- Lifts the arm of a tensile tester inside its column. 300 a year, indoors.
- Datum: ball screw axis (25 mm screw) at the nut's flange face; x right, y rear, z up.
- Nut, from below: body 40 × 41, six M6 on 51, at 0, 45, 135, 180, 225 and 315° from x toward y.
- Two guide blocks: plane y 29, centres z 54 and 214, 84 long, M8 threads 57 × 45; grease ports at z 89.5 and 178.5, fed from the left.
- Arm: plane y -24, z 111 to 153; M10 threads x ±30, z 122 and 142; 8 mm dowels x ±18, z 132; cable hole x -20, z 116.
- Cable bracket, left: M4, y 13 and 23, z 12.
- Buffers, 20 mm: below x ±30, y 31; above x ±29, y 18.
- Room: column ribs x ±43, rail y 43, bellows y -26.
- Load: 5 kN at y -130.

Every force between arm, screw and rail meets in this part: 5 kN × 0.130 m = 650 N m, or 4.1 kN on each of two blocks 160 mm apart. It is one aluminium bar, with the seats for arm, blocks and nut milled in it.

- **Section:** 80 × 53 mm round a 28 mm bore for the screw. The width leaves 3 mm to each column rib.
- **Height:** 256 mm, up to the upper block's end.
- **Recess:** 11 mm deep in the back, it sinks the arm's M10 heads below the blocks' seat. This is the weakest section: 4.1 kN × 72 mm over about 14,600 mm³ gives roughly 20 MPa.
- **Heel:** the body ends at y 29, but the lower buffers reach y 41. A 10 mm thick heel covers them and stops 2 mm short of the rail.
- **Block screws:** they enter from the front, 15 mm sunk.
- **Grease ways:** drilled from pockets in the left side to each block's port.

The model, in build123d:

```python
"""Carriage. A bar round the ball screw, with the arm on its front, both blocks on its back and the nut in its foot; each block is greased from its left side.

x = 0 is the screw's axis and z = 0 the nut's flange face, as in the brief, but y = 0 lies 50 in front of that axis: y here is the brief's y + 50.
BLOCK_Z, TAIL_Z and the z of ARM_BOLTS, ARM_DOWELS and LEAD_HOLE are heights in the machine, where the flange face lies at CARRIAGE_Z."""

import math
from build123d import *

TRACK_Y = 115
BLOCK_H = 36
BLOCK_HOLES = (45, 57)
BLOCK_Z, BLOCK_PORT = (599, 759), 35.5  # their middles, and from there to the grease port in the top of an end cap
TAIL_Z = 557
TAIL_SCREWS = (63, 73)
SCREW_Y = 50
SCREW_D = 25
NUT_D = 40
NUT_LONG = 51
NUT_BOLTS = 51
NUT_FLANGE_T = 10
NUT_SCREW_ANGLES = (0, 45, 135, 180, 225, 315)
NIPPLE_Y = 71
NIPPLE_SUNK = 4
NIPPLE_POCKET = 13
NIPPLE_TAPPED = 8
GREASE_WAY = 4
CARRIAGE_Z, CARRIAGE_H, CARRIAGE_HALF, CARRIAGE_FRONT, CARRIAGE_BACK = 545, 256, 40, 26, TRACK_Y - BLOCK_H
HEEL_Y, HEEL_H, RECESS_W, RECESS_Y = 91, 10, 50, 68  # the heel lands on the lower buffers; the recess takes the heads of the arm's screws
SCREW_WAY, NUT_SEAT, BLOCK_SCREW_SUNK, DOWEL_SEAT = SCREW_D + 3, NUT_LONG - NUT_FLANGE_T + 2, 15, (7.98, 13)
ARM_BOLTS = [(x, z) for x in (-30, 30) for z in (667, 687)]
ARM_DOWELS = [(-18, 677), (18, 677)]
LEAD_HOLE, LEAD_HOLE_D = (-20, 661), 7  # the cell's cable passes arm and carriage here
HIGH = (Align.CENTER, Align.CENTER, Align.MAX)
UP = (0, 0, 1)
DOWN = (0, 0, -1)
LEFT = (-1, 0, 0)
RIGHT = (1, 0, 0)
FRONT = (0, -1, 0)
PITCH = {2: 0.4, 3: 0.5, 4: 0.7, 5: 0.8, 6: 1, 8: 1.25, 10: 1.5, 12: 1.75}  # ISO 261
TAPPED = {3: 8, 4: 11, 5: 9, 6: 13, 8: 18, 10: 23}  # usual depth of a blind thread
CLEAR = {3: 3.4, 3.5: 3.9, 4: 4.5, 5: 5.5, 6: 6.6, 8: 9, 10: 11, 12: 13}  # ISO 273
CAP_HEAD = {2: 3.8, 3: 5.5, 4: 7, 5: 8.5, 6: 10, 8: 13, 10: 16, 12: 18}  # ISO 4762


def facing(way, points, across=None):
    """Places at the points whose z looks the given way, out of the face that is drilled or screwed."""
    return [Plane(origin=p, x_dir=across, z_dir=way).location for p in points]


def level(points, z, way=UP):
    return facing(way, [(x, y, z) for x, y in points], RIGHT)


def circle_of(diameter, angles):
    return [(diameter / 2 * math.cos(math.radians(a)), diameter / 2 * math.sin(math.radians(a))) for a in angles]


def corners(x, y):
    return [(i * x / 2, j * y / 2) for i in (-1, 1) for j in (-1, 1)]


def shifted(points, x, y=0):
    return [(px + x, py + y) for px, py in points]


def block(x0, x1, y0, y1, z0, z1, mode=Mode.ADD):
    with Locations(((x0 + x1) / 2, (y0 + y1) / 2, (z0 + z1) / 2)):
        Box(abs(x1 - x0), abs(y1 - y0), abs(z1 - z0), mode=mode)


def drill(places, diameter, depth):
    with Locations(*places):
        Cylinder(diameter / 2, depth, align=HIGH, mode=Mode.SUBTRACT)


def tap(places, thread, depth=None):
    """Blind threads, with the core hole three pitches deeper."""
    depth = depth or TAPPED[thread]
    drill(places, thread - PITCH[thread], depth + 3 * PITCH[thread])
    drill(places, thread, depth)


def counterbore(places, thread, sunk, depth):
    drill(places, CLEAR[thread], depth)
    drill(places, CAP_HEAD[thread] + 2, sunk)


BLOCK_SEATS = [facing(FRONT, [(0, TRACK_Y, z - CARRIAGE_Z)], way)[0] for z, way in zip(BLOCK_Z, (UP, DOWN))]  # their grease ports look toward each other
BLOCK_SCREWS = [seat * place for seat in BLOCK_SEATS for place in level(corners(*BLOCK_HOLES), TRACK_Y - CARRIAGE_FRONT)]
BLOCK_FEEDS = [seat * level([(BLOCK_PORT, 0)], BLOCK_H, DOWN)[0] for seat in BLOCK_SEATS]
NIPPLE_SEATS = facing(LEFT, [(NIPPLE_SUNK - CARRIAGE_HALF, NIPPLE_Y, feed.position.Z) for feed in BLOCK_FEEDS], UP)
NIPPLE_WAY, RECESS_Z = CARRIAGE_HALF - NIPPLE_SUNK + GREASE_WAY / 2, (ARM_BOLTS[0][1] + ARM_BOLTS[1][1]) / 2 - CARRIAGE_Z
TAIL_THREADS = facing(LEFT, [(-CARRIAGE_HALF, y, TAIL_Z - CARRIAGE_Z) for y in TAIL_SCREWS])


def on_carriage(points):
    return facing(FRONT, [(x, CARRIAGE_FRONT, z - CARRIAGE_Z) for x, z in points])


thick = CARRIAGE_BACK - CARRIAGE_FRONT
with BuildPart() as carriage:
    block(-CARRIAGE_HALF, CARRIAGE_HALF, CARRIAGE_FRONT, CARRIAGE_BACK, 0, CARRIAGE_H)
    block(-CARRIAGE_HALF, CARRIAGE_HALF, CARRIAGE_BACK, HEEL_Y, 0, HEEL_H)
    block(-CARRIAGE_HALF, CARRIAGE_HALF, RECESS_Y, CARRIAGE_BACK, RECESS_Z - RECESS_W / 2, RECESS_Z + RECESS_W / 2, Mode.SUBTRACT)
    drill(level([(0, SCREW_Y)], CARRIAGE_H), SCREW_WAY, CARRIAGE_H)
    drill(level([(0, SCREW_Y)], 0, DOWN), NUT_D, NUT_SEAT)
    tap(level(shifted(circle_of(NUT_BOLTS, NUT_SCREW_ANGLES), 0, SCREW_Y), 0, DOWN), 6)
    counterbore(BLOCK_SCREWS, 8, BLOCK_SCREW_SUNK, thick)
    drill([seat * Pos(0, 0, NIPPLE_SUNK) for seat in NIPPLE_SEATS], NIPPLE_POCKET, NIPPLE_SUNK)
    drill(NIPPLE_SEATS, 6, NIPPLE_TAPPED)
    drill(NIPPLE_SEATS, 6 - PITCH[6], NIPPLE_WAY)
    drill(BLOCK_FEEDS, GREASE_WAY, CARRIAGE_BACK - NIPPLE_Y)
    tap(TAIL_THREADS, 4)
    drill(on_carriage(ARM_BOLTS), CLEAR[10], thick)
    drill(on_carriage(ARM_DOWELS), *DOWEL_SEAT)
    drill(on_carriage([LEAD_HOLE]), LEAD_HOLE_D, thick)

result = carriage.part
```
